Where the router's gantry beam meets its side plates, I want the corner held square from above and below. That makes four places on a machine, 2,400 a year.

Datum: the inside corner between beam face and side plate. The beam's face is 40 mm wide, with two slots for M5 nuts at 10 mm to either side of its middle. They run away from the plate. The plate has two M5 threads at the same two positions, 10 mm up from the beam's face.

A sideways cut can put 33 N m on the joint. The screws above and below the beam are 100 mm apart, so one connector takes up to 330 N.

The screws have low heads, 9 mm across and 1.5 mm high. The owner tightens them with a straight hex key.

330 N over two screws is light, so stiffness and access set the shape. I use a wedge with two 20 mm legs. It stays solid between and beside its screws, so its corner resists opening better than a bent angle. The thin edges end in 1 mm lands.

At this number the wedge is worth extruding as a bar in 6063-T6. Each connector is a slice 39 mm long, which stays just inside the beam's 40.

Both legs have two holes 20 mm apart, 10 mm from the corner, 5.5 mm for M5. Each is counterbored from the far side, 10 mm wide, until 3 mm of seat remains. The key then goes straight in. The bores of the two legs cross inside the wedge, but the heads don't meet: a seated head ends 4.5 mm from its leg's outer face, and the crossing bore starts at 5.

After drilling, the slices are anodised.

The model, in FreeCAD:

```python
"""Double connector."""

import FreeCAD as App
import Part
from FreeCAD import Vector

M5 = 5
CLEAR = {M5: 5.5}
LOW_BORE_D = 10
GRID = 20
SEAT_T = 3  # metal under the screw heads of brackets and connectors
CONNECTOR_W, CONNECTOR_TIP = 19, 1
CONNECTOR_SECTION = [(0, 0), (GRID, 0), (GRID, CONNECTOR_TIP), (CONNECTOR_TIP, GRID), (0, GRID)]


def connector_holes(count):
    return [(k - (count - 1) / 2) * GRID for k in range(count)]


count = 2

length = CONNECTOR_W + (count - 1) * GRID
points = [Vector(x, y, -length / 2) for x, y in CONNECTOR_SECTION]
wedge = Part.Face(Part.makePolygon(points + points[:1])).extrude(Vector(0, 0, length))

for z in connector_holes(count):
    clear = Part.makeCylinder(CLEAR[M5] / 2, SEAT_T, Vector(GRID / 2, 0, z), Vector(0, 1, 0))
    bore = Part.makeCylinder(LOW_BORE_D / 2, GRID - SEAT_T, Vector(GRID / 2, SEAT_T, z), Vector(0, 1, 0))
    hole = clear.fuse(bore)
    wedge = wedge.cut(hole)
    # the other leg has the same hole, mirrored about the plane x = y
    wedge = wedge.cut(hole.mirror(Vector(0, 0, 0), Vector(1, -1, 0)))

result = wedge.removeSplitter()
Part.show(result)
```
